- Closes the sleeve that holds a drone's outer arm tube in its folding joint; the joint carries the lower half of the sleeve.
- Datum: the tube's axis, at the middle pair of screws. The tube is 30 mm outside.
- The lower half has M3 threads 19 mm to each side of the axis, at 0 and 15 mm either way along it. Its split face lies 0.4 mm below the axis.
- The joint's head begins 23.5 mm inboard of the datum.
- A locking knob lies alongside, with its surface 25 mm from the axis. Fingers and a key must reach it.
- Load: 120 N upward at the motor, 312.5 mm outboard, which is 37.5 N m at the datum.
- 240 a year, used outdoors.

The tube tries to lever itself out upward at the outboard end, so length is what helps. At 46 mm the cap stops 0.5 mm short of the joint's head. If the pressure falls off evenly from both ends, its two resultants are about 31 mm apart, and 37.5 N m becomes 1.2 kN at each end. Only the outboard force lifts the cap. It acts 15.3 mm from the middle, right at the outboard pair of screws, so that pair takes nearly all of it: up to 0.6 kN a screw. A stainless M3 of class 70 yields at about 2.3 kN, so the pair holds.

I mill it from 6061 as one profile: 2.5 mm of wall over the tube, running tangentially into a low ear on each side. The ears end 22.5 mm from the axis and clear the knob by 2.5 mm.

Each screw gets a flat seat, 6.5 mm wide and open to the side, so a cutter reaches it from above and the head sits partly sunk in the outline. Under it remain 4.1 mm of metal. The split face stays 0.4 mm above the axis, so the screws always pinch the tube.

The part in build123d (millimetres):

```python
"""Long cap."""

import math
from build123d import *

def sin(degrees):
    return math.sin(math.radians(degrees))


def cos(degrees):
    return math.cos(math.radians(degrees))


def polar(radius, degrees):
    return radius * cos(degrees), radius * sin(degrees)


CLEAR = {2: 2.4, 2.5: 2.9, 3: 3.4, 4: 4.5, 5: 5.5, 6: 6.6, 8: 9}
TUBE_D = 30
BOLT_Y = 19
SLEEVE_R, SLEEVE_EAR, SLEEVE_EAR_H, SLEEVE_GAP = 17.5, 22.5, 5, 0.4
SCALLOP_W, SCALLOP_Z = 6.5, 4.5
LONG_CAP_L, LONG_CAP_SCREWS = 46, (-15, 0, 15)


def tangent(point, radius):
    """Where the line from a point touches a circle about the origin, on the counter-clockwise side."""
    return polar(radius, math.degrees(math.atan2(point[1], point[0]) + math.acos(radius / math.hypot(*point))))


def sleeve_section():
    """Half a sleeve across the arm: round on top, with an ear on each side."""
    y, z = tangent((SLEEVE_EAR, SLEEVE_EAR_H), SLEEVE_R)
    with BuildSketch() as section:
        with BuildLine():
            Polyline((-y, z), (-SLEEVE_EAR, SLEEVE_EAR_H), (-SLEEVE_EAR, SLEEVE_GAP), (SLEEVE_EAR, SLEEVE_GAP), (SLEEVE_EAR, SLEEVE_EAR_H), (y, z))
            ThreePointArc((y, z), (0, SLEEVE_R), (-y, z))
        make_face()
        Circle(TUBE_D / 2, mode=Mode.SUBTRACT)
    return section.sketch


def sleeve_holes(stations):
    return [(x, y) for x in stations for y in (-BOLT_Y, BOLT_Y)]


length = LONG_CAP_L
stations = LONG_CAP_SCREWS

with BuildPart() as part:
    extrude(Plane.YZ * sleeve_section(), amount=length / 2, both=True)
    with BuildSketch(Plane.XY.offset(SCALLOP_Z)):
        with Locations(*[(x, y + math.copysign(SCALLOP_W / 2, y)) for x, y in sleeve_holes(stations)]):
            SlotCenterToCenter(SCALLOP_W, SCALLOP_W, rotation=90)
    extrude(amount=SLEEVE_R, mode=Mode.SUBTRACT)
    with Locations(*sleeve_holes(stations)):
        Hole(CLEAR[3] / 2)

result = part.part
```
